- Carries two parallel linear axes of a benchtop glue robot and closes the top of its base.
- Datum: middle of the front edge, top face.
- Base sides: inner faces 506 apart and 436 long, with ledges reaching 14 inward, their tops 14 below the datum. The ledges are 6 thick and take M5 screws from below at x = ±245, y = 40, 180, 320 and 424, and a 4 mm dowel each at x = ±245, y = 110.
- Rear member: joins the base sides before the deck goes down; front face at y = 436, as high as the top face.
- Guide rails: four, 15 wide and 400 long, at x = ±96 and ±156, centred at y = 218, M3 holes every 40. Each pair must be parallel.
- Motors: two NEMA 23 hanging below, shafts at x = ±126, y = 403; pilot 38.1, screws on 47.14 square. Their shafts take 1.5 N m of bending.
- Belts: 15 wide, middle 3 above the rails' underside, 63 N a strand; pulley flanges 22 across, reaching 6 below that underside. The belt clamps travel between the rails, as low as the flanges and up to 13.3 to one side of the shafts' line.
- Idler pins come up from below at x = ±126, y = 35.5 and need 3 of adjustment each way; their collars are 7.5 across. Each pin's slider hangs on two M4 screws 43 apart, and its jack block on two M3 screws 43 apart at y = 18.5.
- End blocks: four, 100 x 10 x 25, on the top face at x = ±126, inner faces at y = 13 and 423, each on two M4 screws 76 apart. The home sensors' leads, 3 thick, go down at x = -83 and 169, y = 15.5.
- Underside: three earth lugs on M4 screws at x = -178, y = 400; x = -172, y = 90; and x = -178, y = 185. Three mains cord clips on M3 screws at x = -196, y = 120, 225 and 330.
- Load: 8 kg moving on each axis, 125 N peak belt pull.
- Dry factory air; 300 a year.

The four rails must lie in one plane and run parallel, so I mill the deck from 6061 plate, 505.6 x 435.8 x 14, and cut all rail seats in one clamping. Each pair has a seat 75 wide and 2 deep, and the rails' outer flanks lie against its edges.

The pulley flanges reach 6 below the rails' underside. A trough 29 wide and 7 deep clears them by 1. It leaves 5 of metal, and only 2 where it runs over the edge of a motor's pocket.

The shaft limit sets the motor's height. A pocket 3 deep in the underside brings the belt's middle to 12 from the motor's face: 126 N × 0.012 = 1.5 N m. With no pocket it would be 1.9.

Slots of 9 x 15 let the 7.5 collars slide 3 each way. Eight M5 threads and two dowel holes in the underside hold and place the deck on the ledges. The threads are blind, so the top stays closed there.

The base sides stand 506 apart, and the rear member's face is at 436. A deck of just that size would have no play to go in, and its edges could keep the dowels from entering. So it is 505.6 wide, 0.2 off each side, and 435.8 long, 0.2 off the rear edge.

CAD program (build123d, mm):

```python
"""Deck. x and y start at the brief's datum; z = 0 lies 125 below it, so the top face is at z = 125."""

from collections import namedtuple
from math import ceil, radians, tan
from build123d import *

PX = (1, 0, 0)
NY = (0, -1, 0)
PZ = (0, 0, 1)
NZ = (0, 0, -1)
BOTH = LEFT, RIGHT = -1, 1
CUT = Mode.SUBTRACT
PITCH = {3: 0.5, 4: 0.7, 5: 0.8, 6: 1, 8: 1.25}
TAP_DRILL = {3: 2.5, 4: 3.3, 5: 4.2, 6: 5, 8: 6.8}
CLEARANCE = {3: 3.4, 4: 4.5, 5: 5.5, 6: 6.6, 8: 9}
COUNTERBORE = {3: 6, 4: 7.5, 5: 9.5, 6: 11, 8: 14}
COUNTERSINK = {3: 6.72, 4: 8.96}  # ISO 10642
DOWEL_D = 4
DOWEL_SEAT = 5.5
REAMER_ROOM = 0.6
DECK_Z = 125
BASE_X = 280
SIDE_W = 27
INNER_X = BASE_X - SIDE_W
DECK_L, DECK_T = 436, 14
DECK_PLAY = 0.2  # left free at each base side and at the rear member, so that the dowels alone place the deck
UNDER_Z = DECK_Z - DECK_T
LEDGE_T = 6
INLET_AT = (-205, 75)
DECK_BOND_AT = [(-178, 400), (-172, 90), (-178, 185)]
LUG_T, TOOTHED_T = 1, 0.5
CORD_X = (INLET_AT[0], -192)
CLIP_Y = (120, 225, 330)
CLIP_T = 0.8
CLIP_SCREW = 9
RAIL_W, RAIL_H, RAIL_PITCH, RAIL_SINK = 15, 10, 40, 4.5  # MGN15
SHOULDER = 2
CARRIAGE_L = 88
BUMPER_H, OVERTRAVEL = 10, 1
END_ROOM = CARRIAGE_L / 2 + OVERTRAVEL + BUMPER_H
BED_T, TROUGH_W, TROUGH_DEPTH = 12, 29, 7
MOTOR_W = 57
MOTOR_FLANGE = 5
MOTOR_SCREWS = 47.14
MOTOR_PILOT = 38.1
MOTOR_SUNK, PILOT_BORE = 3, MOTOR_PILOT + 0.1
MOTOR_FACE = MOTOR_SUNK - BED_T
TEETH = 20
BELT_PITCH = 3
LEAD = TEETH * BELT_PITCH
PIN_SLOT = (9, 15)
SLIDER, SLIDER_SCREWS, TAKE_UP = (54, 20, 8), 43, 3
JACK_W = 8
JACK_Y = -SLIDER[1] / 2 - TAKE_UP - JACK_W / 2
Y_SPACING, Y_TRAVEL, Y_AT = 252, 300, (-110, -121)
Y_END = Y_TRAVEL / 2 + END_ROOM
Y_SEAT_L = 2 * Y_END + 1
Y_BLOCK = (100, 10, 25)
Y_BLOCK_SCREWS = 76
X_SEAT_Y, X_Z, X_SUNK, X_TRAVEL, X_AT = 363, 417, 16, 450, -13


def frame(origin, x_dir=PX, z_dir=PZ):
    return Plane(origin, x_dir, z_dir).location


def point(place, *xyz):
    return tuple((place * Pos(*xyz)).position)


def heading(place, way):
    return tuple(round(v, 12) + 0 for v in Vector(point(place, *way)) - place.position)


Unit = namedtuple("Unit", "name on moves bed travel at rails rail_l drive pulley belt_l belt_w anchor motor_turn home sensor bumper speed")
Y1, Y2 = (Unit(f"y{k + 1}", "frame", f"table {k + 1}", Pos(side * Y_SPACING / 2, DECK_L / 2, DECK_Z - SHOULDER), Y_TRAVEL, Y_AT[k], rails=(-30, 30), rail_l=400, drive=Pos(0, 0, 0),
               pulley=185, belt_l=795, belt_w=15, anchor=0, motor_turn=90, home=0, sensor=17, bumper=-22, speed=500) for k, side in enumerate(BOTH))
XU = Unit("x", "frame", "x carriage", frame((0, X_SEAT_Y, X_Z), NZ, NY), X_TRAVEL, X_AT, rails=(-22, 22), rail_l=550, drive=Pos(0, 0, -X_SUNK),
          pulley=249, belt_l=1080, belt_w=15, anchor=-6, motor_turn=90, home=0, sensor=9, bumper=-22, speed=500)
Y_UNITS = (Y1, Y2)


def pulley_of(u):
    return u.bed * u.drive * Pos(0, u.pulley, 0)


def idler_y(u):
    """Pulley and idler have the same teeth, so the belt's length gives their distance."""
    return u.pulley - (u.belt_l - LEAD) / 2


def jack_turn(u):
    """No turn for the deck's two axes; only the X axis, which is not on the deck, has its jack block turned round."""
    return Rot(0, 0, 180 * (u is XU))


def ends_of(u):
    """The inner faces of an axis's end blocks, home end first; y points at the carriage."""
    return [u.bed * Rot(0, 0, u.home + turn) * Pos(0, -u.travel / 2 - END_ROOM, 0) for turn in (0, 180)]


HERE = Pos(0, 0, 0)
DECK_BONDS = [frame((*at, UNDER_Z), PX, NZ) for at in DECK_BOND_AT]
CLIPS = [frame((CORD_X[0], y, UNDER_Z), PX, NZ) for y in CLIP_Y]
Holes = namedtuple("Holes", "kind size at way depth sink", defaults=[0])


def corners(w, h, z=0, x=0, y=0):
    return [(x + i * w / 2, y + j * h / 2, z) for i in BOTH for j in BOTH]


def pair(w, y=0, z=0):
    return [(s * w / 2, y, z) for s in BOTH]


def moved(row, *places):
    return row._replace(at=[point(place, *p) for place in places for p in row.at], way=heading(places[0], row.way))


def tapped_for(row, depth, kind="tapped"):
    """The threads that a row of screws finds behind its own holes: "tapped" through, or "blind"."""
    return Holes(kind, row.size, [tuple(Vector(p) + Vector(row.way) * row.depth) for p in row.at], row.way, depth)


def dowel_holes(at, way):
    """The blind seats into which dowels are pressed."""
    return Holes("doweled", DOWEL_D, at, way, DOWEL_SEAT)


def rail_holes(length):
    count = ceil(length / RAIL_PITCH)
    return Holes("counterbored", 3, [(0, (k - (count - 1) / 2) * RAIL_PITCH, RAIL_H) for k in range(count)], NZ, RAIL_H, RAIL_SINK)


MOTOR_HOLES = Holes("clear", 4, corners(MOTOR_SCREWS, MOTOR_SCREWS, -MOTOR_FLANGE), PZ, MOTOR_FLANGE)
SLIDER_SLOTS = Holes("clear", 4, pair(SLIDER_SCREWS, 0, -BED_T - SLIDER[2]), PZ, SLIDER[2])
JACK_FIXING = Holes("clear", 3, pair(SLIDER_SCREWS, JACK_Y, -BED_T - JACK_W), PZ, JACK_W)


def bed_holes(u, seat=(8, "blind"), web=BED_T + SHOULDER):
    """The threads that an axis needs in its bed for rails, motor and tensioner."""
    at_motor, at_idler = u.drive * Pos(0, u.pulley, MOTOR_FACE), u.drive * Pos(0, idler_y(u), 0)
    return [moved(tapped_for(rail_holes(u.rail_l), *seat), *[Pos(x, 0, 0) for x in u.rails]), moved(tapped_for(MOTOR_HOLES, web - MOTOR_SUNK), at_motor),
            moved(tapped_for(SLIDER_SLOTS, web), at_idler), moved(tapped_for(JACK_FIXING, web), at_idler * jack_turn(u))]


DECK_FIXING = Holes("clear", 5, [(s * (INNER_X - 8), y, UNDER_Z - LEDGE_T) for s in BOTH for y in (40, 180, 320, 424)], PZ, LEDGE_T)
DECK_DOWELS = dowel_holes(pair(2 * (INNER_X - 8), 110, UNDER_Z), PZ)
CLIP_FIXING = Holes("clear", 3, [(CLIP_SCREW, 0, 2 * CLIP_T)], NZ, 2 * CLIP_T)
BOND_FIXING = Holes("clear", 4, [(0, 0, TOOTHED_T + LUG_T)], NZ, TOOTHED_T + LUG_T)
Y_BLOCK_FIXING = Holes("counterbored", 4, pair(Y_BLOCK_SCREWS, -Y_BLOCK[1] / 2, SHOULDER + Y_BLOCK[2]), NZ, Y_BLOCK[2], 8)
Y_LEAD_HOLE = Holes("drilled", 5, [(43, 2.5, SHOULDER)], NZ, DECK_T)
DECK_HOLES = [tapped_for(DECK_FIXING, 7.5, "blind"), DECK_DOWELS, moved(tapped_for(BOND_FIXING, 7.5, "blind"), *DECK_BONDS), moved(tapped_for(CLIP_FIXING, 7.5, "blind"), *CLIPS),
              *[moved(row, Y1.bed, Y2.bed) for row in bed_holes(Y1)],
              moved(tapped_for(Y_BLOCK_FIXING, 9.5, "blind"), *ends_of(Y1), *ends_of(Y2)), moved(Y_LEAD_HOLE, ends_of(Y1)[0], ends_of(Y2)[0])]


def block(x0, x1, y0, y1, z0, z1, mode=Mode.ADD):
    with Locations(((x0 + x1) / 2, (y0 + y1) / 2, (z0 + z1) / 2)):
        Box(abs(x1 - x0), abs(y1 - y0), abs(z1 - z0), mode=mode)


def rod(d, z0, z1, at=((0, 0, 0),), way=PZ, mode=Mode.ADD, d1=None):
    """Cylinders, or cones that end at d1, from z0 to z1 along a way from each point."""
    with Locations(*[Plane(Vector(p) + Vector(way) * z0, z_dir=way) for p in at]):
        if d1 is None:
            Cylinder(d / 2, z1 - z0, align=(Align.CENTER, Align.CENTER, Align.MIN), mode=mode)
        else:
            Cone(d / 2, d1 / 2, z1 - z0, align=(Align.CENTER, Align.CENTER, Align.MIN), mode=mode)


def pad(sketch, start, end, plane=Plane.XY, mode=Mode.ADD):
    """A sketch extruded between two values of the coordinate that is square to its plane."""
    way = Vector(*(abs(v) for v in plane.z_dir))
    extrude(Pos(way * start) * (plane * sketch), end - start, dir=way, mode=mode)


def oblong(w, h, r, at=((0, 0),)):
    with BuildSketch() as sketch:
        with Locations(*[p[:2] for p in at]):
            if 2 * r >= min(w, h):
                SlotOverall(max(w, h), min(w, h), rotation=90 * (h > w))
            else:
                RectangleRounded(w, h, r)
    return sketch.sketch


def window(x0, x1, y0, y1, r):
    return oblong(abs(x1 - x0), abs(y1 - y0), r, [((x0 + x1) / 2, (y0 + y1) / 2)])


def pilot_depth(row):
    return row.depth + 3 * PITCH[row.size]


def drill(*rows):
    for row in rows:
        kind, size, at, way, depth, sink = row
        d = CLEARANCE[size] if kind in ("clear", "counterbored", "countersunk") else size
        rod(d, 0, depth, at, way, CUT)
        if kind == "counterbored":
            rod(COUNTERBORE[size], 0, sink, at, way, CUT)
        if kind == "countersunk":
            rod(COUNTERSINK[size], 0, (COUNTERSINK[size] - d) / 2, at, way, CUT, d)
        if kind in ("reamed", "doweled"):
            rod(d + 0.8, 0, 0.4, at, way, CUT, d)
        if kind == "doweled":
            d, depth = d - 0.2, depth + REAMER_ROOM
            rod(d, 0, depth, at, way, CUT)
        if kind in ("stopped", "doweled"):
            rod(d, depth, depth + d / 2 / tan(radians(59)), at, way, CUT, 0)
        if kind == "blind":
            rod(TAP_DRILL[size], depth, pilot_depth(row), at, way, CUT)


def rail_seat(u, length):
    """In an axis's frame: one seat for all its rails; each rail's outer flank lies against its edge."""
    return window(u.rails[0] - RAIL_W / 2, max(u.rails[-1] + RAIL_W / 2, 0), -length / 2, length / 2, 5.2)


def motor_seat():
    return oblong(MOTOR_W + 1, MOTOR_W + 1, 5.2)


def seat_motor(place, depth=BED_T + SHOULDER):
    """A pocket in a bed's back, which keeps the belt 12 from the motor's face, and the bore for the NEMA 23 pilot."""
    extrude(place * Pos(0, 0, -BED_T) * motor_seat(), MOTOR_SUNK, mode=CUT)
    rod(PILOT_BORE, 0, depth, [point(place, 0, 0, -BED_T)], heading(place, PZ), CUT)


def pin_slot(u, place=HERE):
    """The slot in a bed through which the idler's pin slides."""
    return oblong(*PIN_SLOT, PIN_SLOT[0] / 2, [point(place * u.drive, 0, idler_y(u), 0)])


def deck_trough(u):
    x, y, _ = u.bed.position
    return window(x - TROUGH_W / 2, x + TROUGH_W / 2, y + idler_y(u) - 17, y + u.pulley + 8, 8)


with BuildPart() as part:
    block(DECK_PLAY - INNER_X, INNER_X - DECK_PLAY, 0, DECK_L - DECK_PLAY, UNDER_Z, DECK_Z)
    for u in Y_UNITS:
        extrude(u.bed * rail_seat(u, Y_SEAT_L), SHOULDER, mode=CUT)
        pad(deck_trough(u), DECK_Z - SHOULDER - TROUGH_DEPTH, DECK_Z, mode=CUT)
        seat_motor(pulley_of(u))
        pad(pin_slot(u, u.bed), UNDER_Z, DECK_Z, mode=CUT)
    drill(*DECK_HOLES)

result = part.part
```
